Pupils mount their controller boards on this surface, over the battery of a small robot car. Four M3 posts carry it: a rear pair ±28.5 mm from the centreline, taken as datum, and a front pair ±25.5 mm, 42 mm further forward. At the same height, fixed plates of the steering have their inner edges ±30.2 mm from the centreline, from 73 mm ahead of the datum onward. At full lock the front tyres swing in at this height to 35 mm from the centreline, 59 mm ahead. The steering servo's arm and its link screw sweep across from 86 mm ahead, and the drive motor is 19 mm behind. The servo's body lies 1.7 mm below. Anything up to 5 N may be set down anywhere, bare solder joints included, and wires have to come up from below. The year's need is 3,000.

Bare solder joints call for an insulator, and a flat outline with many openings suits the laser, so this is 2 mm black acrylic. It runs from 5 mm behind the rear posts to 83.5 mm ahead of them, just short of the servo's arm. At the rear it is up to 77 mm wide; in front it narrows to 59.4 mm, stays 5 mm clear of the turned tyres and passes between the steering plates with 0.5 mm on each side.

That leaves 41.5 mm overhanging the front posts. The weakest line is the first row of slots, where 21.4 mm of width remains: 5 N x 31.5 mm / 14.3 mm³ = 11 MPa, well within acrylic's strength. If the end sags, it comes to rest on the servo.

An oval opening, 18.5 x 11.5 mm, lets wires up from below. Eight 3 mm holes and six slots, 19 x 3.2 mm, take boards of different patterns. Screws for the front holes and the slots go in from below, before the deck is fitted. Under the front holes, the servo's ears leave 2.45 mm, just enough for an M3 pan head of 2.4 mm. The servo's body reaches 20.3 mm to each side, and the 1.7 mm over it take neither head nor nut: a slot holds a screw only at its outer end, at least 23.1 mm from the centreline. Elsewhere the slots take cable ties 2.5 mm wide and about 1.1 mm thick.

The part in build123d (millimetres):

```python
"""Middle deck, with its underside on z = 0.

x points to the car's left, y to its rear; y = 0 is the rear axle, 51 mm behind the rear pair of posts.
"""

from build123d import *

RIGHT, LEFT = -1, 1
SIDES = (RIGHT, LEFT)
M3_HOLE = 3.4


def pairs(*points):
    """Each point on the car's right and on its left."""
    return [(side * x, y) for x, y in points for side in SIDES]


DECK_POSTS = pairs((28.5, -51), (25.5, -93))
DECK_T, BOARD_HOLE = 2, 3
MIDDLE_DECK_OUTLINE = ((38.5, -46, 3), (37, -85.5, 3), (29.7, -99, 3), (29.7, -134.5, 3))
MIDDLE_DECK_HOLES = pairs((34.5, -55), (24.5, -70.5), (34, -83.5), (24.5, -128.5))
OVAL_Y, OVAL = -70.5, (18.5, 11.5)
DECK_SLOTS, DECK_SLOT = pairs(*[(16.5, -103 - 10 * row) for row in range(3)]), (19, 3.2)


def outline(corners):
    """A face through the corners; a third number is that corner's radius."""
    with BuildSketch() as shape:
        Polygon(*[corner[:2] for corner in corners], align=None)
        for x, y, *radius in corners:
            if radius:
                fillet(shape.vertices().sort_by_distance((x, y, 0))[0], radius[0])
    return shape.sketch


def both_sides(half):
    return [*half, *[(-x, *rest) for x, *rest in reversed(half)]]


with BuildPart() as deck:
    with BuildSketch():
        add(outline(both_sides(MIDDLE_DECK_OUTLINE)))
        with Locations(*DECK_POSTS):
            Circle(M3_HOLE / 2, mode=Mode.SUBTRACT)
        with Locations(*MIDDLE_DECK_HOLES):
            Circle(BOARD_HOLE / 2, mode=Mode.SUBTRACT)
        with Locations(*DECK_SLOTS):
            SlotOverall(*DECK_SLOT, mode=Mode.SUBTRACT)
        with Locations((0, OVAL_Y)):
            Ellipse(OVAL[0] / 2, OVAL[1] / 2, mode=Mode.SUBTRACT)
    extrude(amount=DECK_T)

result = deck.part
```
